Between the two wheel arches on each side of a patrol robot, a gap between frame and body is open to the road. Electronics lie above it. Something must close it against spray.

Datum: the frame's outer face, midway between the wheels; y runs fore and aft.
- The body's inner face is about 58 mm out for y within ±32 mm. Beyond that it steps out to about 70 mm.
- Steel arch linings end the gap at about y = ±54 mm. Near the body, sponge seals on their edges end it at about ±47 mm.
- The body moves by a millimetre or so against the frame, and is only formed to that accuracy.
- It must go in and come out by hand from below.
- 240 a year.

The walls of this gap are neither exact nor still, so a stiff plate would need a seal all round. Closed-cell foam is plate and seal in one, and doesn't soak up water. The laser cuts it from sheet without tooling.

The piece is 114 mm long. It starts 2 mm inside the frame's face and ends 3 mm beyond each arch lining, so it goes in squeezed. Two short horns near the body fill the steps behind the arches, and stop at ±48 mm, against the sponge seals.

A thickness of 20 mm keeps it from folding when it is pushed up, and gives the edges a broad contact. Corners are rounded by 2 mm.

The part in FreeCAD (millimetres):

```python
"""Side baffle, lying flat. x is the brief's y; y runs outward from the robot's middle, and the frame's outer face is at y = 235."""

import math

import FreeCAD as App
import Part
from FreeCAD import Vector

BAFFLE_T = 20
SIDE_BAFFLE = ((32, 294), (40, 303), (48, 305), (48, 293), (57, 293), (57, 233))  # x, y


def rounded(points, radius):
    """A polygon with rounded corners."""
    points = [Vector(x, y, 0) for x, y in points]
    corners = []
    for i, p in enumerate(points):
        to_last = (points[i - 1] - p).normalize()
        to_next = (points[(i + 1) % len(points)] - p).normalize()
        half = to_last.getAngle(to_next) / 2
        inward = (to_last + to_next).normalize()
        setback = radius / math.tan(half)
        middle = p + inward * (radius / math.sin(half) - radius)
        corners.append((p + to_last * setback, middle, p + to_next * setback))

    edges = []
    for i, (start, middle, end) in enumerate(corners):
        edges.append(Part.LineSegment(corners[i - 1][2], start).toShape())
        edges.append(Part.Arc(start, middle, end).toShape())
    return Part.Face(Part.Wire(edges))


def both_sides(points):
    """An outline that is symmetric about x = 0, from its right half."""
    return [*points, *((-x, y) for x, y in reversed(points))]


baffle = rounded(both_sides(SIDE_BAFFLE), 2).extrude(Vector(0, 0, BAFFLE_T))

result = baffle
Part.show(result)
```
